A vacuum interrupter has a ceramic tube, 92 mm outside and 80 mm inside, with metallised end faces. Each end needs a metal closure that stays vacuum tight for life. One design must serve both ends.

Take the ceramic's end face as datum, measuring outward.
- At the fixed end, a copper stem with a 29.9 mm spigot passes through the middle. Its 38 mm shoulder seats on the closure's outer face at 12 mm.
- At the moving end, a 29.9 mm plastic guide passes through the same opening, and a 46 mm bellows stands on the inside of the floor.

The bottle is joined in one vacuum furnace run near 800 °C, and the ceramic shrinks less than metal on cooling. Afterwards atmospheric pressure acts from outside, and the whole is cast in resin. Nothing may stand out beyond the ceramic's diameter. 9,000 a year.

Steel shrinks more than alumina on cooling, so a thick plate lying flat on the ceramic would strain the joint. I make a shallow cup whose thin rim stands on the ceramic on edge, where the wall can give a little.

The cup is 87 mm outside and 1.5 mm thick, so its rim runs at a mean diameter of 85.5 mm, close to the middle of the ceramic's 6 mm wall. It is 12 mm high, which puts the floor's outer face at the stem's shoulder. The 30 mm hole takes either the stem's spigot or the guide, so one part serves both ends.

Air presses on the closed bottle's end with 0.1 x π/4 x 87² = 594 N. The inside corner has a 3 mm radius, which suits drawing and leaves the floor flat under the 46 mm bellows.

304L stainless brazes in vacuum and is not magnetic beside the main current. At 9,000 a year, blanking, drawing and piercing in press tools is the natural route. Drawing leaves the rim's edge wavy, so it is then turned flat at the 12 mm height, for the braze to close all round on the ceramic.

CAD program (build123d, mm):

```python
"""End cup. The floor's outer face lies on z = 0; the rim, at z = 12, stands on the ceramic's end face."""

import math
from collections import namedtuple
from build123d import *

def polar(radius, angle, centre=(0, 0)):
    return (centre[0] + radius * math.cos(math.radians(angle)), centre[1] + radius * math.sin(math.radians(angle)))


def heading(a, b):
    return math.degrees(math.atan2(b[1] - a[1], b[0] - a[0])) % 360


END_CUP_D = 87
GUIDE_D = 30
END_CUP_H = 12
END_CUP_T = 1.5
Cup = namedtuple("Cup", "outer high thick radius hole")  # drawn, its bottom on z = 0
END_CUP = Cup(END_CUP_D, END_CUP_H, END_CUP_T, 3, GUIDE_D)


def outline(*corners):
    """A face through corners (x, y) or (x, y, radius)."""
    points, ends, edges = [Vector(*c[:2]) for c in corners], [], []
    for k, corner in enumerate(corners):
        here = points[k]
        if len(corner) < 3 or not corner[2]:
            ends.append((here, None, here))
            continue
        back, on = (points[k - 1] - here).normalized(), (points[(k + 1) % len(points)] - here).normalized()
        half = math.radians(back.get_angle(on)) / 2
        run = corner[2] / math.tan(half)
        ends.append((here + back * run, here + (back + on).normalized() * corner[2] * (1 / math.sin(half) - 1), here + on * run))
    for k, (first, middle, last) in enumerate(ends):
        if (first - ends[k - 1][2]).length > 1e-6:
            edges.append(Edge.make_line(ends[k - 1][2], first))
        if middle is not None:
            edges.append(Edge.make_three_point_arc(first, middle, last))
    face = Face(Wire(edges))
    return face if face.normal_at().Z > 0 else -face


def sheet_side(line, t, hand, radius):
    """The corners of the left (hand 1) or right side of a sheet that is bent along its middle line."""
    ways = [heading(a, b) for a, b in zip(line, line[1:])]
    corners = [polar(t / 2, ways[0] + 90 * hand, line[0])]
    for point, before, after in zip(line[1:], ways, ways[1:]):
        turn = (after - before + 180) % 360 - 180
        corners.append((*polar(t / 2 / math.cos(math.radians(turn / 2)), before + turn / 2 + 90 * hand, point), radius if turn * hand > 0 else radius + t))
    return corners + [polar(t / 2, ways[-1] + 90 * hand, line[-1])]


def folded(t, *line, radius=None):
    """The section of a bent sheet; the inside radius is one thickness unless given."""
    return outline(*sheet_side(line, t, 1, radius or t), *sheet_side(line, t, -1, radius or t)[::-1])


cup = END_CUP

wall = (cup.outer - cup.thick) / 2
with BuildPart() as piece:
    revolve(Plane.XZ * folded(cup.thick, (cup.hole / 2, cup.thick / 2), (wall, cup.thick / 2), (wall, cup.high), radius=cup.radius), Axis.Z)

result = piece.part
```
